The drive at the right end of a gantry cutter sits under a sheet cover, and this part closes the cover's outer end. It is welded into a 1.5 mm hood whose outside measures 422 mm from front to rear, y = -132 to 290, and rises from z = 55 to 255, with 31 mm bevels along both top edges. Beside it is the edge of the truck's plate, with M5 screws at y = -110 and 235, z = 64, and 1 mm washers between. The cover weighs about 4 kg and must come off for service without taking those screws out. It keeps out metal dust and takes the occasional knock. Volume: 300 a year.

The end only has to fill the hood and hang on two screws. I cut it flat from 1.5 mm DC01, the hood's own thickness, so the two weld evenly. The outline is the hood's inner profile, with corners rounded to match the bends, and the sheet lies inside the hood's edge.

Two slots, 5.5 mm wide, run up from the lower edge and end around the screws' centres at z = 64. The cover is lowered over the loosened screws and its weight, about 10 N a screw, rests on them before they are tightened. Round holes would mean removing every screw each time.

There are no other openings, since dust would come in through them. The sheet is powder-coated together with the welded cover.

CAD program (CadQuery, mm):

```python
"""Cover outer side."""

import math
import cadquery as cq

SHEET, BEND_R = 1.5, 1.5            # housings and covers
PLATE = 12                          # truck plates, carriage plate and shelf
ROD_Z = 36
ROLLER_W = 16
SPACER_L = 14
HOUSE_X, HOUSE_Y0, HOUSE_Y1, HOUSE_Z0 = 116, -132, 290, 55
WALL_X = HOUSE_X - SHEET
TRUCK_Z0 = ROD_Z + ROLLER_W / 2 + SPACER_L
SKIRT_Y, SKIRT_Z = (-110, 235), TRUCK_Z0 + PLATE / 2
COVER_TOP, COVER_BEVEL = 255, 31
CLEAR = {3: 3.4, 4: 4.5, 5: 5.5, 6: 6.6, 8: 9, 10: 11}

# What the hood encloses: its profile, one sheet thickness in from the sides, bevels and top
y0, y1, top = HOUSE_Y0 + SHEET, HOUSE_Y1 - SHEET, COVER_TOP - SHEET
shift = SHEET * math.tan(math.radians(22.5))
bevel_z = COVER_TOP - COVER_BEVEL - shift
inside = [
    (y0, HOUSE_Z0),
    (y0, bevel_z),
    (HOUSE_Y0 + COVER_BEVEL + shift, top),
    (HOUSE_Y1 - COVER_BEVEL - shift, top),
    (y1, bevel_z),
    (y1, HOUSE_Z0),
]

cover = (
    cq.Workplane("YZ", origin=(WALL_X, 0, 0))
    .polyline(inside)
    .close()
    .extrude(SHEET)
    .edges("|X and (not <Z)")
    .fillet(BEND_R)
)

# Skirt slots, open at the bottom edge
slot_z0 = HOUSE_Z0 - 5
skirt_slots = (
    cq.Workplane("YZ", origin=(WALL_X, 0, 0))
    .pushPoints([(y, (slot_z0 + SKIRT_Z) / 2) for y in SKIRT_Y])
    .slot2D(SKIRT_Z - slot_z0 + CLEAR[5], CLEAR[5], 90)
    .extrude(SHEET)
)

result = cover.cut(skirt_slots)
```
